- Forms the right half of an unmanned aircraft's body and ties its frames together. Four a year.
- Datum: nose tip for y (aft), runway for z (up), centre plane for x.
- Meets the left half on the centre plane, where glass tape 40 mm wide laps the seam inside, and a nose cap at y 250.
- Bonded to frames at y 250, 640, 950, 1420, 1650, 1787 and 1881, which bring in landing loads of 2.8 kN per wheel.
- Hatch: sill from y 420, z 735, rising 2.8° over 1,030 mm. Engine cover: behind y 1893, below z 765.
- Main gear beam: behind y 1802, underside at z 407.5.
- Wing tubes, held by ribs inside the body, cross at y 1701, z 862 (54 mm) and y 1851, z 851 (20 mm); a 20 mm plug passage at y 1808, z 854.
- A 200 mm camera ball passes down at y 1072.
- A 90 mm tail boom runs aft inside the top of the body from y 1640, z 951, falling 2.1°, and leaves by the open rear end at y 2270.
- A 20 mm nose leg on the centre plane rises aft at 31° through y 188, z 158, and flexes 9 mm upward at the shell.
- Brake lead: 8 mm hole at y 1725, x 90. Fuel vent: 10 mm at y 1750, x 70.
- Rain, sun, 45 °C.

The shell has to be smooth outside, light, and stiff enough between frames to pass landing loads along. I form it from ABS sheet with a 2.5 mm wall. The skin has about 1.5 times the area of its side view, so the sheet starts 4 mm thick. Sun makes bare ABS brittle, so the outside is painted. Split on the centre plane, the half body has no undercut seen from the side, so one simple mould releases it, and four a year don't justify more tooling.

All openings are trimmed after forming. The large ones have 5 mm corner radii, because a sharp corner in ABS starts cracks. The hatch opening leaves a gap of 2.2 mm along each edge of the hatch, for a squeezed foam seal.

The nose leg's hole is 32 mm: the 20 mm leg, its 9 mm of flexing and 3 mm to spare. The camera's opening is 210 mm, so a 5 mm gap runs round the ball and lets water out. Each tube hole is 4 mm over its tube, because the ribs inside carry the wing and the shell must not. The seam edge stops 0.09 mm short of the centre plane for the glue.

The part in build123d (millimetres):

```python
"""Starboard shell, the right half. x runs to port, so it lies at negative x."""

import math
from bisect import bisect
from collections import namedtuple
from functools import cache, partial
from build123d import *

DOWN = (Align.CENTER, Align.CENTER, Align.MAX)
Bore = namedtuple("Bore", "at d depth tapped", defaults=[0])  # goes down the place's z; tapped: length of thread


def facing(point, way):
    """A place at the point whose z looks that way."""
    return Location(Plane(point, z_dir=way))


def mirrored(place, about="x"):
    """The place on the other side of the aircraft, for a piece that is symmetric across its own axis `about`."""
    p = Plane(place)
    origin, x, z = (Vector(-v.X, v.Y, v.Z) for v in (p.origin, p.x_dir, p.z_dir))
    return Location(Plane(origin, x_dir=-x if about == "x" else x, z_dir=-z if about == "z" else z))


FLIP = Rot(180, 0, 0)
TO_X = Rot(0, 90, 0)
SEAM = 0.09  # each of two bonded shells stops this far from their parting plane
MAIN_PLY = 12
LID_HOLE = 4.5
POD_ROWS = [  # station, keel, waist, deck, half width, half width at the hump's crease, top, bulge of the hump
    (0, 573, 576, 579, 3, 1, 579, 0),
    (20, 551, 576, 599, 24, 10, 599, 0),
    (100, 519, 577, 632, 65, 27, 632, 0),
    (250, 468, 583, 689, 126, 46, 691, 0),
    (450, 421, 596, 750, 185, 56, 759, 0),
    (700, 404, 612, 807, 226, 74, 823, 0),
    (1000, 412, 628, 860, 247, 98, 917, 0),
    (1300, 415, 640, 889, 252, 118, 988, 0),
    (1600, 415, 638, 892, 242, 128, 1017, 0),
    (1890, 409, 600, 887, 186, 112, 1008, 8),
    (2100, 388, 530, 880, 106, 66, 995, 28),
    (2300, 366, 470, 868, 38, 20, 984, 44),
]
POD_FULLNESS = (2.4, 2.3)  # below and above the waist; 2 is an ellipse
POD_SPANS = 24
POD_WALL = 2.5
NOSE_JOINT, NOSE_GAP, POD_END = 250, 0.2, 2270
HATCH = Pos(0, 420, 735) * Rot(2.8, 0, 0)  # on the sill, at the hatch's front edge
HATCH_LENGTH, HATCH_GAP, COWL_GAP, TRIM_RADIUS = 1030, 2.2, 1.5, 5
COWL_TOP = 765
FIREWALL = 1881
SHIELD = 0.5  # the firewall's stainless face
ENGINE_BAY = FIREWALL + MAIN_PLY + SHIELD
INCIDENCE = 4
WING = Pos(0, 1735, 842) * Rot(-INCIDENCE, 0, 0)  # on the chord plane, at the main spar
Tube = namedtuple("Tube", "d wall length")
CENTRE_SLEEVE = Tube(54, 1.9, 355)
REAR_JOINER = Tube(20, 3, 1310)
JOINER_AT, REAR_JOINER_AT, WING_PLUG_AT = (-35, 18), (115, 17), (72, 17)
MAIN_AXLE = 1840
KINGPIN_Y = 172
BOW_TOP = 407.5
CHANNEL_WIDTH = 76
CHANNEL_HEIGHT = 55
PIVOT_FLAT = 16
NOSE_LEG = Tube(20, 4, 850)
LEG_RAKE = 31
LEG_SWING = 9  # how far it bends up where it passes the shell
LEG = Pos(0, KINGPIN_Y + PIVOT_FLAT, 158) * Rot(LEG_RAKE - 90, 0, 0)  # at the foot, z up the leg
TURRET = Pos(0, 1072, 484)  # the ball's centre, drawn up for take-off and landing
TURRET_D = 200
TURRET_OPENING = 210


def faired(rows, stretch=lambda y: y):
    """The rows as smooth curves along the stations (natural cubic splines)."""
    s = [stretch(r[0]) for r in rows]
    h = [b - a for a, b in zip(s, s[1:])]
    columns = []
    for v in list(zip(*rows))[1:]:
        rate, bend = [(b - a) / k for a, b, k in zip(v, v[1:], h)], [0] * len(v)
        for _ in range(40):
            for i in range(1, len(v) - 1):
                bend[i] = (6 * (rate[i] - rate[i - 1]) - h[i - 1] * bend[i - 1] - h[i] * bend[i + 1]) / (2 * (h[i - 1] + h[i]))
        columns.append((v, bend))

    def row(y):
        i = min(max(bisect(s, stretch(y)) - 1, 0), len(h) - 1)
        b = (stretch(y) - s[i]) / h[i]
        a = 1 - b
        return [a * v[i] + b * v[i + 1] + ((a**3 - a) * m[i] + (b**3 - b) * m[i + 1]) * h[i] ** 2 / 6 for v, m in columns]

    return row


pod_row = faired(POD_ROWS, lambda y: math.sqrt(y + 2))


def oval(angle, fullness):
    r = (abs(math.cos(angle)) ** fullness + abs(math.sin(angle)) ** fullness) ** (-1 / fullness)
    return r * math.cos(angle), r * math.sin(angle)


@cache
def pod_polygon(y):
    """Control points of the half section from the keel to the top: belly, shoulder and hump."""
    keel, waist, deck, width, crease, top, bulge = pod_row(y)
    below, above = POD_FULLNESS
    rise = lambda x: (1 - abs(x / width) ** above) ** (1 / above)
    shoulder, foot = math.atan2(rise(crease), crease / width), math.radians(20)
    points = [(width * u, waist + (waist - keel) * v) for u, v in (oval(math.pi / 2 * (k / 8 - 1), below) for k in range(8))]
    points += [(width * u, waist + (deck - waist) * v) for u, v in (oval(shoulder * k / 9, above) for k in range(9))]
    for k in range(8):
        angle = foot + (math.pi / 2 - foot) * k / 7
        x, share = crease * math.cos(angle) / math.cos(foot), (math.sin(angle) - math.sin(foot)) / (1 - math.sin(foot))
        points.append((x + bulge * math.sin(math.pi * k / 7), waist + (deck - waist) * rise(x) + (top - deck) * share))
    return [(-points[1][0], points[1][1]), *points, (-points[-2][0], points[-2][1])]


def pod(y, t):
    """The pod's port side at station y; t runs from 0 at the keel to 1 at the top."""
    i = min(max(int(t * POD_SPANS), 0), POD_SPANS - 1)
    u = t * POD_SPANS - i
    weights = ((1 - u) ** 3, 3 * u**3 - 6 * u * u + 4, -3 * u**3 + 3 * u * u + 3 * u + 1, u**3)
    x, z = (sum(w * p[k] for w, p in zip(weights, pod_polygon(y)[i:i + 4])) / 6 for k in (0, 1))
    return Vector(x, y, z)


def normal(form, y, t):
    return (form(y + 0.1, t) - form(y - 0.1, t)).cross(form(y, t + 1e-4) - form(y, t - 1e-4)).normalized()


def under(form, y, depth, t):
    """The point of station y that lies depth under the outer surface."""
    n = normal(form, y, t)
    return form(y, t) - Vector(n.X, 0, n.Z) * (depth / (n.X**2 + n.Z**2))


def curve(point, spans):
    ways = [(point(t + 1e-4) - point(t - 1e-4)) / (2e-4 * spans) for t in (0, 1)]
    return Edge.make_spline([point(k / spans) for k in range(spans + 1)], ways, parameters=list(range(spans + 1)), scale=False)


def closed(*parts):
    """A closed wire through edges and points, with straight lines between them."""
    ends = [(p @ 0, p @ 1) if isinstance(p, Edge) else (Vector(p), Vector(p)) for p in parts]
    edges = []
    for part, (_, end), (start, _) in zip(parts, ends, ends[1:] + ends[:1]):
        edges += [part] * isinstance(part, Edge) + ([Edge.make_line(end, start)] if (start - end).length > 1e-4 else [])
    return Wire(edges)


def stations(first, last, step=50):
    count = math.ceil((last - first) / step)
    return [first + (last - first) * k / count for k in range(count + 1)]


@cache
def half_shell(outside, inside, first, last):
    """The pod's port wall between two depths."""
    return Solid.make_loft([closed(curve(partial(under, pod, y, outside), POD_SPANS), curve(lambda t: under(pod, y, inside, 1 - t), POD_SPANS)) for y in stations(first, last)])


def block(x0, x1, y0, y1, z0, z1):
    return Solid.make_box(x1 - x0, y1 - y0, z1 - z0, Plane((x0, y0, z0)))


def pod_spot(y, z=None, x=None, form=pod):
    """The place on the pod's port side at a height, or on its belly at a width; z looks outward."""
    low, high = (0, 1) if x is None else (0, 0.3)
    for _ in range(30):
        t = (low + high) / 2
        low, high = (t, high) if (form(y, t).Z < z if x is None else form(y, t).X < x) else (low, t)
    return facing(form(y, t), normal(form, y, t))


def drill(bores):
    """Cuts the bores in the part that is being built; a thread has its core hole below it."""
    for b in bores:
        with Locations(b.at):
            Cylinder(b.d / 2, b.tapped or b.depth, align=DOWN, mode=Mode.SUBTRACT)
            if 0 < b.tapped < b.depth:
                Cylinder((b.d - PITCHES[b.d]) / 2, b.depth, align=DOWN, mode=Mode.SUBTRACT)


PITCHES = {3: 0.5, 4: 0.7, 5: 0.8, 6: 1, 8: 1.25, 10: 1.5, 12: 1, 32: 1.5}


def other_hand(piece):
    with BuildPart() as part:
        add(mirror(piece, Plane.YZ, mode=Mode.PRIVATE))
    return part.part


SHELL_RUN = (NOSE_JOINT - 30, POD_END + 30)
ON_JOINER, ON_REAR_JOINER, ON_WING_PLUG = (WING * Pos(0, *at) * TO_X for at in (JOINER_AT, REAR_JOINER_AT, WING_PLUG_AT))
SHELL_HOLES = [(ON_JOINER, CENTRE_SLEEVE.d + 4), (ON_REAR_JOINER, REAR_JOINER.d + 4), (ON_WING_PLUG, 20)]
BRAKE_LEAD, VENT = pod_spot(1725, x=90), mirrored(pod_spot(1750, x=70))


def through_wall(places, d=LID_HOLE):
    return [Bore(at * Pos(0, 0, 2), d, 12) for at in places]


SHELL_BORES = [Bore(LEG * Pos(0, -LEG_SWING / 2, 420) * FLIP, NOSE_LEG.d + 3 + LEG_SWING, 140), *through_wall([BRAKE_LEAD], 8)]  # nose leg
VENT_BORES = through_wall([VENT], 10)


def hatch_opening():
    with Locations((-HATCH_GAP, -HATCH_GAP)):
        RectangleRounded(HATCH_LENGTH + 2 * HATCH_GAP, 400, TRIM_RADIUS, align=Align.MIN)


def side_openings():
    """What is trimmed from a shell, seen from the side: for hatch, cowl, gear beam and the tubes at the wing root."""
    with BuildSketch(Plane.YZ) as openings:
        with Locations(Pos(HATCH.position.Y, HATCH.position.Z) * Rot(0, 0, HATCH.orientation.X)):
            hatch_opening()
        with Locations((ENGINE_BAY - COWL_GAP, COWL_TOP + COWL_GAP)):
            RectangleRounded(500, 500, TRIM_RADIUS, align=(Align.MIN, Align.MAX))
        with Locations((MAIN_AXLE - CHANNEL_WIDTH / 2 - 1, BOW_TOP + CHANNEL_HEIGHT - 12)):
            RectangleRounded(2 * CHANNEL_WIDTH, 200, TRIM_RADIUS, align=(Align.MIN, Align.MAX))
        for at, d in SHELL_HOLES:
            with Locations((at.position.Y, at.position.Z)):
                Circle(d / 2)
    return openings.sketch


@cache
def pod_shell():
    with BuildPart() as shell:
        add(half_shell(0, POD_WALL, *SHELL_RUN))
        add(block(SEAM, 400, NOSE_JOINT + NOSE_GAP, POD_END, 0, 1200), mode=Mode.INTERSECT)
        extrude(side_openings(), amount=400, both=True, mode=Mode.SUBTRACT)
        drill([*SHELL_BORES, Bore(TURRET, TURRET_OPENING, TURRET_D / 2)])
    return shell.part


with BuildPart() as shell:
    add(other_hand(pod_shell()))
    drill(VENT_BORES)

result = shell.part
```
